A robot's head turns on a post in a 46 mm round housing. The upper bearing's outer ring, 32 mm outside and 24 mm inside, lies flush with the housing's top and must be held down, while the post, 23 mm thick here, turns freely through it. Three M3 screws come up through the housing at 19.5 mm radius, one straight back and one 85° to either side of that, and need threads above it. The post's flange turns 6 mm above the housing. From it a 4 mm pin hangs at 19 mm radius, in front at rest, and ends 1 mm above the housing. The head must turn 60° each way but not much further, against 3.8 N m. 25 a year.

One flat ring can clamp the bearing, serve as nut for the three screws and stop the head. It is laser-cut from 3 mm aluminium, which gives M3 six turns of thread and leaves 3 mm under the flange.

The 28 mm hole covers the outer ring by 2 mm all round and clears both post and inner ring. Outside it is 48 mm. A notch in front lets the pin swing 64° each way, 4° past the working range, so the drive never runs into the stop in normal use. A narrow band, from 14 to 16.5 mm radius, stays in the notch, so the bearing is held all the way round. At the stop the pin presses with 3.8 / 0.019 = 200 N.

The part in OpenSCAD (millimetres):

```openscad
// Neck retainer. Holds the bearings down; the stop pin runs in its notch, 4 degrees past the yaw each way.

$fn = 96;

NECK_HOUSING_D = 46;
NECK_RETAINER_T = 3;
STOP_PIN_D = 4;
STOP_PIN_R = 19;
YAW = 60;

NECK_SCREWS = [for (a = [5, 90, 175]) 19.5 * [cos(a), sin(a)]];

notch = YAW + 4 + asin(STOP_PIN_D / 2 / STOP_PIN_R);

module retainer() {
    linear_extrude(NECK_RETAINER_T)
        difference() {
            union() {
                difference() {
                    circle(NECK_HOUSING_D / 2 + 1);
                    polygon([[0, 0], for (a = [-notch, 0, notch]) 60 * [sin(a), -cos(a)]]);
                }
                circle(STOP_PIN_R - 2.5);
            }
            circle(14);
            for (p = NECK_SCREWS)
                translate(p)
                    circle(d = 3);
        }
}

retainer();
```
